This part lines the chamber of a small centrifuge, catches up to 120 ml from broken tubes and is wiped with 70% ethanol, while cooling air must still rise through its middle past the motor. It hangs in a steel ring of 106 mm inside radius and 2 mm wall, in four open notches 20.6 mm wide at 45 degrees to the machine's axes. Depths are below the notches' floors: the rotor, 92 mm in radius, begins at 96; the motor, 31 mm in radius and swaying on rubber, ends at 89 under a cover whose skirt, 45 to 47 mm in radius, hangs to 98. Four nuts on the ring's inside, 8 mm across, two centred at 25 and two at 57, reach in to 103.9 mm radius. A gasket lip, free at 1.3 mm above the notches' floors and 103 to 104 mm in radius, presses from above. 2,000 a year.

Air has to come up where liquid must not go down, so the central opening gets a raised collar. It stands 8 mm above the floor, under the cover and inside its skirt. Up to its top the bowl holds about 190 ml, well over the 120 ml spilt. Its 37 mm inside radius leaves 6 mm round the swaying motor.

Flame-retardant polypropylene resists ethanol and moulds in a plain two-part tool. Walls are about 2.5 mm, and the side drafts 1 degree, from 101 mm radius at the top to about 99 at the floor, 104 mm below the notches. Outside, it passes the top edge of the ring's upper nuts by 0.8 mm, of which the rim's play in the ring can take 0.4. The rotor keeps about 6 mm of air at the bottom corner. That corner is rounded to 12 mm inside, so a cloth reaches it.

The rim, 105.6 mm in radius, centres the bowl in the ring. Four ears 20 mm wide lie in the notches and carry it. The rim's top stands 2.5 mm above their seats and bends the gasket's lip by 1.2 mm, which holds the bowl down without screws.

The part in CadQuery (millimetres):

```python
"""Bowl. Its rim centres it in the guard ring, its ears lie in the ring's notches, and the gasket presses it down.
z = 0 is the table under the machine's feet; the notches' floors lie at z = 189."""

import math
import cadquery as cq

SHEET = 2
BOWL_R, BOWL_FLOOR, BOWL_WALL, COLLAR_R = 101, 85, 2.5, 37
GUARD_R = 108
BOWL_TOP = 191.5
EAR_W = 20
EAR_L = 4


def tan(degrees): return math.tan(math.radians(degrees))


top, low, w, rim = BOWL_TOP, BOWL_FLOOR, BOWL_WALL, GUARD_R - SHEET - 0.4
r = BOWL_R - (top - low) * tan(1)

outline = cq.Sketch().polygon([
    (COLLAR_R, low - w), (r + w, low - w), (BOWL_R + w, top - w), (rim, top - w), (rim, top), (BOWL_R, top), (r, low),
    (COLLAR_R + w + 0.2, low), (COLLAR_R + w, low + 8), (COLLAR_R + 0.2, low + 8), (COLLAR_R, low - w)])
for at, radius in (((r + w, low - w), 12 + w), ((r, low), 12), ((COLLAR_R + w, low), 1.5), ((BOWL_R + w, top - w), 1)):
    outline = outline.reset().vertices(cq.selectors.NearestToPointSelector((*at, 0))).fillet(radius)
outline.reset()

bowl = cq.Workplane("XZ").placeSketch(outline).revolve(360, (0, 0, 0), (0, 1, 0))

ears = (
    cq.Workplane("XY", origin=(0, 0, top - w))
    .polarArray(GUARD_R - EAR_L, 45, 360, 4)
    .box(EAR_L, EAR_W, w, centered=(False, True, False))
)

result = bowl.union(ears)
```
